An operator steers a lifting tool by a loop that two solid round bars, 25 mm thick, hold out from an upright steel tube of 60.3 x 4. The bars are level, point straight out from the tube's axis, and stand 190 apart in height. This part carries each bar's square-sawn end on the tube; the bars are cut to suit it. A hand may push the loop sideways with 200 N, 160 from the tube's axis. With two to a machine that makes 80 a year, welded up in a small shop and painted.

A bar sawn square would touch the round tube only along a line, and coping 80 bars a year is slow. A flat pad between them gives the bar a full face to be welded on, and spreads the force over more of the 4 mm wall.

It is laser-cut from 6 mm S235, 36 wide and 64 high. The width leaves 5.5 mm each side of the bar for its fillet. Against the tube the pad's long edges stand off by 30.15 - √(30.15² - 18²) = 6 mm, a groove that the weld fills over the 56 mm between the corners.

A sideways push gives each pad 200 × 0.130 / 2 = 13 N m at the tube, or 13 / 0.036 = 360 N on each seam, which is little. The corners are rounded to 4 mm.

The part in build123d (millimetres):

```python
"""Handle pad."""

from functools import cache
from build123d import *

HANDLE_PAD = (36, 64, 6)
LOW = (Align.CENTER, Align.CENTER, Align.MIN)
UP = (0, 0, 1)


def cut(bores):
    """Sinks holes in the part being built. A blind hole ends in the drill's point, and a blind thread has some plain core under it."""
    for b in bores:
        core, deep = round(b.d - b.pitch - 0.3 * b.reamed, 1), b.depth + 3 * b.pitch
        mouth = Plane(b.at, z_dir=b.along)
        with Locations(mouth):
            Cylinder(b.d / 2, b.depth, align=LOW, mode=Mode.SUBTRACT)
            if b.sink:
                Cone(b.sink / 2, b.d / 2, (b.sink - b.d) / 2, align=LOW, mode=Mode.SUBTRACT)
            if b.blind and core < b.d - 0.1:
                Cylinder(core / 2, deep, align=LOW, mode=Mode.SUBTRACT)
        if b.blind:
            with Locations(mouth.offset(deep)):
                Cone(core / 2, 0, 0.3 * core, align=LOW, mode=Mode.SUBTRACT)


def plate(outline, thickness, radius=0, holes=(), bores=()):
    """A flat piece: a polygon with round corners, cut holes (points, diameter) and drilled ones."""
    with BuildPart() as piece:
        with BuildSketch() as flat:
            if isinstance(outline, list):
                Polygon(*outline, align=None)
            elif isinstance(outline, tuple):
                Rectangle(*outline)
            else:
                Circle(outline / 2)
            if radius:
                fillet(flat.vertices(), radius)
            for points, d in holes:
                with Locations(*points):
                    Circle(d / 2, mode=Mode.SUBTRACT)
        extrude(amount=thickness, dir=UP)
        cut(bores)
    return piece.part


@cache
def make_handle_pad():
    return plate(HANDLE_PAD[:2], HANDLE_PAD[2], 4)


result = make_handle_pad()
```
